- Brings current out of the innermost turn of a potted foil winding. One part must serve two kinds of choke; 16 an inverter, 64,000 a year.
- It lies on the winding's sleeve, under the first turn, and crosses the foil.

| | Small choke | Large choke |
|---|---|---|
| Current | 40 A | 72.5 A |
| Winding's length | 44 mm | 72 mm |
| Foil's width, centred | 42 mm | 70 mm |
| Flat on the sleeve | 11 mm wide | 14 mm wide |
| Pot's mouth above the sleeve | 12 mm | 14 mm |

- At the winding's end stands an insulating plate, 1 mm thick, with a slot 10.3 mm wide that is open upward.
- The potting ends 1 mm below the mouth. A box wall, 3 mm thick, lies on the mouth, with a window over the choke.
- A lead joins the tail's upper end, inside the box.

An L of copper strip does this with one bend, and at 64,000 a year it is blanked and folded. Copper ETP conducts well and welds to the foil. Tumbling takes off burrs that could cut into the first turn's insulation.

The strip is 10 mm wide, which fits the smaller sleeve's 11 mm flat and passes the plate's slot. At 2 mm thick it carries 72.5 / 20 = 3.6 A/mm² in the large choke and 2 A/mm² in the small one.

The foot reaches 48 mm from the upright's middle. With the upright 5 mm outside the winding, the foot crosses all 42 mm of the small choke's foil and stops at its far edge. In the large choke it covers 42 of 70 mm. The bend, 2 mm inside, ends 1 mm before the insulating plate.

The upright is 23 mm high. It ends 11 or 9 mm above the mouth, so 8 or 6 mm stand clear of the box wall for the lead's weld.

CAD program (build123d, mm):

```python
"""Coil tail."""

from build123d import *

TAIL_W = 10
TAIL_T = 2
TAIL_FOOT = 48
TAIL_H = 23


def bent(path, t, r):
    """The section of sheet t thick, bent to the inside radius r along the middle line path."""
    with BuildLine() as line:
        FilletPolyline(*path, radius=r + t / 2)
    skin = line.wire().offset_2d(t / 2, side=Side.LEFT, closed=False)
    other = line.wire().offset_2d(t / 2, side=Side.RIGHT, closed=False)
    ends = [Edge.make_line(p, min((other @ 0, other @ 1), key=lambda q: (q - p).length)) for p in (skin @ 0, skin @ 1)]
    section = Face(Wire([*skin.edges(), *other.edges(), *ends]))
    return section if section.normal_at().Z > 0 else -section


with BuildPart() as tail:
    with BuildSketch(Plane.XZ):
        add(bent([(TAIL_FOOT, TAIL_T / 2), (0, TAIL_T / 2), (0, TAIL_H)], TAIL_T, TAIL_T))
    extrude(amount=TAIL_W / 2, both=True)

result = tail.part
```
